Middle member of a two-stage drawer slide. Datum, shut: case's mouth y = 0, ledge tops z = 0; mm.

- Case: 432.6 between sides, ceiling z 41.2, ledges 12 wide. Travel is 124 forward. Stops: side tabs with rear faces at y 98, z 23 to 30; a cross strap, flush with the ledges, front edge y 10. Another strap ends at y 104; do not cross it.
- Drawer: 427.4 wide, sides 16 high. It travels 112 further. Its sides end in teeth, y 244 to 247, 2.3 higher.
- Right out, the drawer's 8 x 4 slots (x ±195, y 234) and 3.5 holes (x ±198, y 168.5 and 203.5) stay open below.
- Rear wall: 394 x 36.5, back at y 242. Close the corners beside it to under 12.5. Glands behind it reach down to z 8.
- Load, right out: 457 N sideways at one front tip.
- Indoors; 10,000 a year.

Both runners and a rear cross bar are one piece of 1.52 mm DC01, so the two sides move together. It is punched on a turret and folded.

Side load sets the runner: a foot 34 mm wide with a 17 mm web. At the slot, 122 mm behind the tip, 457 N x 122 mm / 336 mm³ gives 166 MPa. That is near yield, and acceptable only as a proof load.

Two claws hold the drawer's sides down with 0.75 mm of play and catch its teeth. Two heels, 40.5 mm high, bear up against the ceiling with the same play, and meet the case's tabs. A tab under each tip steps down 1 mm to meet the first strap.

The cross bar is 14 mm deep, so it stops 2 mm behind the middle strap. It is 7 mm high, which passes under the glands. Its ends rise to 38 mm as shutters beside the rear wall, with a gap outside them for the drawer's tails.

The part in FreeCAD (millimetres):

```python
"""Carriage."""

import FreeCAD as App
import Part
from FreeCAD import Vector
from math import copysign, sqrt

SIDES = (-1, 1)
T, BEND_R = 1.21, 1.2
RELIEF_PAST = 0.8
RELIEF_L = T + BEND_R + RELIEF_PAST
HEIGHT = 43.65
CROP = 1.5  # off free corners
DEPTH = 242
STRAP_W = 12
STRAPS_Y = (10, 92, DEPTH - STRAP_W)
STROKE, CARRIAGE_STROKE = 236, 124
CARRIAGE_T, CARRIAGE_R, CARRIAGE_W, CARRIAGE_L = 1.52, 0.8, 431.5, DEPTH + 2
RUNNER_W, WEB_H, NOSE_H, NOSE_L = 34, 17, 7, 110
BAR_W, BAR_H, SHUTTER_W, SHUTTER_H = 14, 7, 17, 38
BAR_RELIEF = 2.5  # the tails of the drawer's sides pass beside the shutters
BAR_X = CARRIAGE_W / 2 - CARRIAGE_T - CARRIAGE_R - BAR_RELIEF
SLIDE_PLAY = 0.75  # above the heels and under the claws, before painting
HEEL_L, HEEL_REACH, HEEL_H = 22, 8, HEIGHT - 2 * T - SLIDE_PLAY
IN_STOP_W, IN_STOP_L, IN_STOP_H, IN_STOP_X = 8, 6, 1, 192  # a tab under each tip, which meets the first strap
IN_STOP_RUN = IN_STOP_L - (sqrt(2) - 1) * IN_STOP_H  # its step takes up some of its length
IN_STOP_Y = STRAPS_Y[0] - IN_STOP_RUN
SIGHT_D = 4.5  # right out, the runners leave the drawer's holes open
SIDE_H = 16
TAIL_L = 5  # each side runs on past the rear wall, so that its end dips as the front is raised
SIDE_L = DEPTH + TAIL_L
TOOTH_L, TOOTH_H = 3, SIDE_H + SLIDE_PLAY + CARRIAGE_T  # a tooth ends each side and meets a claw of the carriage
CLAW_L, CLAW_REACH, CLAW_H = 4, 6.5, CARRIAGE_T + TOOTH_H
CLAW_Y = SIDE_L - TOOTH_L - CLAW_L - STROKE + CARRIAGE_STROKE
MIDDLE_Y = 125.5
RIGHT_HOLES = {198: (168.5, 203.5), 105: (55.5, MIDDLE_Y), 200: (19.5, 26.5, 33.5)}  # x: ys
HOLES = [(s * x, y) for s in SIDES for x, ys in RIGHT_HOLES.items() for y in ys]
SLOT, SLOTS_X, SLOT_Y = (8, 4), (-195, -77, 77, 195), 234

X, Y = Vector(1, 0, 0), Vector(0, 1, 0)


def folded(across, corner, legs, t=CARRIAGE_T, r=CARRIAGE_R):
    """Section of bent sheet, from its outer corner and the signed lengths of its two legs."""
    dx, dy = legs
    u, v = across * copysign(1, dx), Vector(0, 0, copysign(1, dy))
    dx, dy = abs(dx), abs(dy)
    outer = r + t  # also the distance of the centre of the bend from both outer faces
    k = sqrt(0.5)

    def at(a, b):
        return corner + u * a + v * b

    foot = Part.makePolygon([at(outer, t), at(dx, t), at(dx, 0), at(outer, 0)])
    outside = Part.Arc(at(outer, 0), at(outer - k * outer, outer - k * outer), at(0, outer)).toShape()
    web = Part.makePolygon([at(0, outer), at(0, dy), at(t, dy), at(t, outer)])
    inside = Part.Arc(at(t, outer), at(outer - k * r, outer - k * r), at(outer, t)).toShape()
    return Part.Face(Part.Wire(foot.Edges + [outside] + web.Edges + [inside]))


t, half = CARRIAGE_T, CARRIAGE_W / 2
behind = STROKE - CARRIAGE_STROKE

# Right runner: a wide foot against side loads, and a web that tapers to the tip
runner = folded(X, Vector(half, 0, 0), (-RUNNER_W, WEB_H)).extrude(Vector(0, CARRIAGE_L, 0))
tip = [
    e
    for e in runner.Edges
    if abs(e.CenterOfMass.x - (half - RUNNER_W)) < 1e-4 and abs(e.CenterOfMass.y) < 1e-4
]
runner = runner.makeChamfer(CROP, tip)
nose = Part.makePolygon([Vector(0, 0, NOSE_H), Vector(0, NOSE_L, WEB_H), Vector(0, 0, WEB_H), Vector(0, 0, NOSE_H)])
runner = runner.cut(Part.Face(nose).extrude(Vector(half, 0, 0)))

# The claw holds the drawer's side down; the heel bears up against the housing's top
for y, length, height, reach in ((CLAW_Y, CLAW_L, CLAW_H, CLAW_REACH), (CARRIAGE_L - HEEL_L, HEEL_L, HEEL_H, HEEL_REACH)):
    section = folded(X, Vector(half, y, height), (-reach, WEB_H - height))
    runner = runner.fuse(section.extrude(Vector(0, length, 0)))

# Cross bar: its flange ends in a shutter, which closes the corner beside the drawer's rear wall
relief = Part.makeBox(BAR_X + BAR_RELIEF, RELIEF_L, t, Vector(0, CARRIAGE_L - RELIEF_L, 0))
above_bar = Part.makeBox(
    2 * (BAR_X - SHUTTER_W), t, HEIGHT, Vector(SHUTTER_W - BAR_X, CARRIAGE_L - t, BAR_H)
)
bar = folded(Y, Vector(-BAR_X, CARRIAGE_L, 0), (-BAR_W, SHUTTER_H)).extrude(Vector(2 * BAR_X, 0, 0))
bar = bar.cut(above_bar)
corners = [
    e
    for e in bar.Edges
    if abs(e.CenterOfMass.z - SHUTTER_H) < 1e-4 and abs(e.tangentAt(e.FirstParameter).y) > 0.99
]
bar = bar.makeChamfer(CROP, corners)
runner = runner.cut(relief)

# Holes, and the in-stop: a tab that steps down from its root at the front
holes = [
    Part.makeCylinder(SIGHT_D / 2, t, Vector(x, y - behind, 0))
    for x, y in HOLES
    if x > half - RUNNER_W and y > behind
]
slot_x, slot_y = SLOTS_X[-1], SLOT_Y - behind
slot_r = SLOT[1] / 2
left, right = slot_x - SLOT[0] / 2 + slot_r, slot_x + SLOT[0] / 2 - slot_r
low, high = slot_y - slot_r, slot_y + slot_r
slot = Part.Wire(
    [
        Part.makeLine(Vector(left, low, 0), Vector(right, low, 0)),
        Part.Arc(Vector(right, low, 0), Vector(right + slot_r, slot_y, 0), Vector(right, high, 0)).toShape(),
        Part.makeLine(Vector(right, high, 0), Vector(left, high, 0)),
        Part.Arc(Vector(left, high, 0), Vector(left - slot_r, slot_y, 0), Vector(left, low, 0)).toShape(),
    ]
)
holes.append(Part.Face(slot).extrude(Vector(0, 0, t)))
holes.append(Part.makeBox(IN_STOP_W, IN_STOP_L, t, Vector(IN_STOP_X - IN_STOP_W / 2, IN_STOP_Y, 0)))
step = [(0, 0), (IN_STOP_H, -IN_STOP_H), (IN_STOP_RUN, -IN_STOP_H)]
outline = step + [(y, z + t) for y, z in step[::-1]] + step[:1]
in_stop = Part.Face(
    Part.makePolygon([Vector(IN_STOP_X - IN_STOP_W / 2, IN_STOP_Y + y, z) for y, z in outline])
).extrude(Vector(IN_STOP_W, 0, 0))
for hole in holes:
    runner = runner.cut(hole)
runner = runner.fuse(in_stop).removeSplitter()

result = bar.multiFuse([runner, runner.mirror(Vector(0, 0, 0), X)]).removeSplitter()
Part.show(result)
```
